Design the pin for the lift cylinder's eyes; the same pin serves at foot and head. The eye is 61 mm wide with a 25 mm bore and stands between two lugs, each 10 mm thick, with 62 mm between them. Their holes are reamed to 25 mm, and the outer faces are 82 mm apart.

The pin goes in from one side. On that side it joins a 3 mm flag, which has a 16.2 mm hole for it and is screwed to the lug, so the pin can neither turn nor creep out. The greased eye swings on it at every lift.

At the relief valve's 220 bar the 50 mm cylinder pushes with 43 kN. The greenhouse is humid, and rental units miss their greasing. Quantity: 200 a year.

Bending decides the material. Half of 43 kN acts with a lever of about 21 mm between lug and eye, some 450 N m, which is 294 MPa in a 25 mm pin. Structural steel would be close to yield; quenched and tempered 42CrMo4 has more than twice that strength. Shear is only 44 MPa.

The pin is turned from bar, then hard-chromed and ground to 24.95 mm over the chrome, so that it slides into the reamed lugs and survives damp. Zinc would soon rub off where the eye swings. The spigot stays bare for the weld. Its shank is 82 mm long, flush with both lugs, and has a 1 mm chamfer to find the second one.

A 16 mm spigot, 4 mm long, passes through the flag and stands 1 mm proud for the weld. The shoulder round it seats the flag squarely. This steel hardens beside a weld, so the pin is preheated first.

The model, in CadQuery:

```python
"""Cylinder pin."""

import cadquery as cq

T = 3
PLAY = 0.05
FLAG_SPIGOT = 16
EYE_PIN_D = 25
LUG_X = 31
LUG_T = 10
d = EYE_PIN_D
length = 2 * (LUG_X + LUG_T)
edge = 1

result = (
    cq.Workplane("XY")
    .circle((d - PLAY) / 2)
    .extrude(-length)
    .faces("<Z")
    .chamfer(edge)
    .union(cq.Workplane("XY").circle(FLAG_SPIGOT / 2).extrude(T + 1))
    .faces(">Z")
    .chamfer(0.5)
)
```
